Operators open and close this filler cap many times a day, in wet gloves, on a drone's 10 L spray tank.

- Neck: 76 mm outside, 64 mm bore, 17 mm high. Its thread has a pitch of 5 mm, a crest 80 mm across and 1 mm wide, 30° flanks and two turns, starting 3.2 mm above the neck's foot.
- Gasket: a sponge ring 77 x 63 mm, 3 mm thick, squeezed to 2 mm on the neck's end. It must stay in the cap.
- A two-way vent pulls into a 5 mm hole in a wall 2.5 mm thick, inside the gasket's ring. Its head stands 0.6 mm high and must be shielded from knocks.
- Contents: crop chemicals and liquid fertiliser, 0 to 40 °C.
- 300 a year.

The cap has to resist farm chemicals, so it is polypropylene. At 300 a year it is turned from bar; a mould would need an unscrewing core for the internal thread.

The outside is 90 mm, which gives a gloved hand leverage and leaves 3.8 mm of wall between the thread's relief and the flutes. Sixty shallow flutes, 0.7 mm deep, give grip. The skirt is 16 mm deep and ends 3 mm above the neck's foot, so the gasket meets the neck before the skirt can touch the tank.

The thread has 0.8 mm of play on the diameter, for a moulded neck that varies. A relief behind it lets the tool run out and leaves 9 mm of thread, or 1.8 turns. Above that, a lip 1 mm thick and 76.8 mm across holds the gasket in an 81 mm seat. A plain 76.8 mm seat would not surely keep a 77 mm gasket in the cap: the squeeze is 0.1 mm a side, less than a sponge ring's cutting tolerance, and a wet ring that clings to the neck pulls out. Nor would the thread's end do as the lip: its groove breaks 70% of that edge, and a clinging ring could unscrew along it. The gasket's designer is asked to cut the ring to 81 x 63 mm; the lip then catches it by 2.1 mm all round. Until that is done, the cap does not keep its gasket: a 77 mm ring lies loose in the seat and can drop past the lip. The seat is 2 mm high, so it also pinches the edge of the 3 mm ring. With the cap closed, the neck's thread ends 1.1 mm below the lip.

The top is 2.5 mm thick to suit the vent. A rim 0.6 mm higher surrounds it, level with the vent's head. There is also a shallow dimple in the middle.

CAD program (FreeCAD, mm):

```python
"""Cap. z = 0 is the inside of its top, where the gasket lies."""

import math
import FreeCAD as App
import Part
from FreeCAD import Vector


def tan(angle):
    return math.tan(math.radians(angle))


NECK_D = 76
NECK_H = 17
THREAD_PITCH = 5
THREAD_DEPTH = 2
THREAD_TIP = 1
THREAD_FLANK = 30
THREAD_START = 3.2
THREAD_PLAY, GROOVE_TIP, RUN_OUT, GASKET_SEAT, CAP_TURNS = 0.8, 1.2, 4, 2, 3
GASKET_LIP = 1  # it keeps the gasket, 81 x 63, in its seat
FLUTES, FLUTE_D, FLUTE_DEPTH, FLUTE_L = 60, 3, 0.7, 14
CAP_D, CAP_DEPTH, CAP_T, CAP_RIM, CAP_RIM_H, CAP_R = 90, 16, 2.5, 7, 0.6, 2.5
CAP_DIMPLE = (21, 0.4)
VENT_AT = (28, 5)
VENT_D = 5
CAP_SEAL = 2


def both_sides(points):
    """An outline from its half on +z."""
    return [*points, *((x, -z) for x, z in reversed(points))]


def thread_turn(root, tip):
    """One turn of a neck's thread, from z = 0 and sunk a little into this diameter."""
    foot, crest = root / 2 - 0.3, root / 2 + THREAD_DEPTH
    helix = Part.makeHelix(THREAD_PITCH, THREAD_PITCH, crest)
    outline = both_sides([(crest, tip / 2), (foot, tip / 2 + (crest - foot) * tan(THREAD_FLANK))])
    profile = Part.makePolygon([Vector(x, 0, z) for x, z in outline + outline[:1]])
    return Part.Wire(helix).makePipeShell([profile], True, True)


def groove_start(seal):
    """Where a cap's groove begins, from its floor: the gasket lifts the cap until the flanks bear."""
    return THREAD_START + (GROOVE_TIP - THREAD_TIP + THREAD_PLAY * tan(THREAD_FLANK)) / 2 - NECK_H - seal


def run_out(diameter):
    """The diameter of the relief behind a cap's thread."""
    return diameter + THREAD_PLAY + 2 * THREAD_DEPTH + 0.2


def neck_room(diameter, depth, seal):
    """The hollow of a cap for this neck, under its floor at z = 0: the thread, its relief, and the gasket's seat behind a lip."""
    groove = thread_turn(diameter + THREAD_PLAY, GROOVE_TIP)
    relief_top = -GASKET_SEAT - GASKET_LIP
    turns = [groove.translated(Vector(0, 0, groove_start(seal) + k * THREAD_PITCH)) for k in range(-1, CAP_TURNS)]
    # the thread ends halfway up its relief
    above = Part.makeBox(2 * diameter, 2 * diameter, 2 * depth, Vector(-diameter, -diameter, relief_top - RUN_OUT / 2))
    thread = turns[0].multiFuse(turns[1:]).cut(above)
    bore = Part.makeCylinder((diameter + THREAD_PLAY) / 2, 2 * depth, Vector(0, 0, -2 * depth))
    seat = Part.makeCylinder(run_out(diameter) / 2, GASKET_SEAT, Vector(0, 0, -GASKET_SEAT))
    relief = Part.makeCylinder(run_out(diameter) / 2, RUN_OUT, Vector(0, 0, relief_top - RUN_OUT))
    return bore.multiFuse([seat, relief]).removeSplitter().fuse(thread)


top, room = CAP_T + CAP_RIM_H, neck_room(NECK_D, CAP_DEPTH, CAP_SEAL)

# half section, with its outer top corner rounded
corner = Vector(CAP_D / 2 - CAP_R, 0, top - CAP_R)
round_start = corner + Vector(CAP_R, 0, 0)
round_mid = corner + Vector(CAP_R * math.sqrt(0.5), 0, CAP_R * math.sqrt(0.5))
round_end = corner + Vector(0, 0, CAP_R)
outer = Part.makePolygon([Vector(0, 0, -CAP_DEPTH), Vector(CAP_D / 2, 0, -CAP_DEPTH), round_start])
rounding = Part.Arc(round_start, round_mid, round_end).toShape()
inner = Part.makePolygon([
    round_end,
    Vector(CAP_D / 2 - CAP_RIM, 0, top),
    Vector(CAP_D / 2 - CAP_RIM - 1, 0, CAP_T),
    Vector(0, 0, CAP_T),
    Vector(0, 0, -CAP_DEPTH),
])
section = Part.Face(Part.Wire(outer.Edges + [rounding] + inner.Edges))
cap = section.revolve(Vector(0, 0, 0), Vector(0, 0, 1), 360)
cap = cap.cut(room)

flute_at = (CAP_D + FLUTE_D) / 2 - FLUTE_DEPTH
flutes = []
for i in range(FLUTES):
    angle = 2 * math.pi * i / FLUTES
    base = Vector(flute_at * math.cos(angle), flute_at * math.sin(angle), -CAP_DEPTH)
    flutes.append(Part.makeCylinder(FLUTE_D / 2, FLUTE_L, base))
cap = cap.cut(flutes)

dimple = Part.makeCylinder(CAP_DIMPLE[0] / 2, CAP_DIMPLE[1] + 1, Vector(0, 0, CAP_T - CAP_DIMPLE[1]))
vent = Part.makeCylinder(VENT_D / 2, CAP_T + 2, Vector(*VENT_AT, -1))
cap = cap.cut(dimple).cut(vent)

result = cap
Part.show(result)
```
